A wiper module hangs on the car body by two bolted eyes. This part sits in each eye and keeps gear noise out of the body.

- Eye: an oblong hole 23.5 x 17 mm in a plastic plate 3 mm thick. Behind the plate is a recess 24.7 mm wide, whose end lies 18 mm from the hole's centre.
- Inside: a steel sleeve, oblong 18 x 12 mm outside and 10 mm long, pushed in by hand. An M6 bolt clamps the sleeve between the body and a wide washer, and both also bear on this part's end faces.
- It must stay in the eye while the module is handled, and must not rattle.
- -30 to +80 °C, water, salt and ozone.
- Two a module: 400,000 a year.

EPDM stands the weather and the cold, and it is soft enough to push into the eye. The waist matches the hole, 23.5 x 17, and the plate, 3 wide. Lips of 29 x 22.5 overhang the hole by 2.75 all round and hold the part in place, yet the rear one fits the 24.7 recess.

The part is 11 high against the sleeve's 10, so the bolt squeezes the rubber by 1 and then stops on steel. That takes up rattle without crushing it. The oblong bore is 4 % smaller than the sleeve and grips it. About 2.5 of rubber then lies between sleeve and eye, which is what separates the module from the body.

The outer edges are rounded by 1, and one face has a shallow ring groove. The piece is compression moulded on its side, so the waist leaves the two mould halves freely, and one core forms the bore and the ring.

The model, in FreeCAD:

```python
"""Grommet."""

import FreeCAD as App
import Part
from FreeCAD import Vector

STRETCH = 0.96
PLATE_T = 3
GROMMET = (29, 22.5)
GROMMET_WAIST = (23.5, 17)
GROMMET_LIP = 4
SLEEVE = (18, 12)
GROMMET_H = PLATE_T + 2 * GROMMET_LIP


def slot(length, width, height, z=0):
    r = width / 2
    x = (length - width) / 2
    outline = [
        Part.LineSegment(Vector(-x, -r, z), Vector(x, -r, z)),
        Part.Arc(Vector(x, -r, z), Vector(x + r, 0, z), Vector(x, r, z)),
        Part.LineSegment(Vector(x, r, z), Vector(-x, r, z)),
        Part.Arc(Vector(-x, r, z), Vector(-x - r, 0, z), Vector(-x, -r, z)),
    ]
    wire = Part.Wire([c.toShape() for c in outline])
    return Part.Face(wire).extrude(Vector(0, 0, height))


grommet = slot(*GROMMET, GROMMET_H)
rims = [e for e in grommet.Edges if e.BoundBox.ZLength < 0.1]
grommet = grommet.makeFillet(1, rims)

for z, deep, outer, inner in ((GROMMET_LIP, PLATE_T, [s + 2 for s in GROMMET], GROMMET_WAIST),
                              (GROMMET_H - 1, 1, [s + 7.5 for s in SLEEVE], [s + 4 for s in SLEEVE])):  # waist; ring in the face
    groove = slot(*outer, deep, z).cut(slot(*inner, deep, z))
    grommet = grommet.cut(groove)

bore = slot(*(STRETCH * s for s in SLEEVE), GROMMET_H)

result = grommet.cut(bore)
Part.show(result)
```
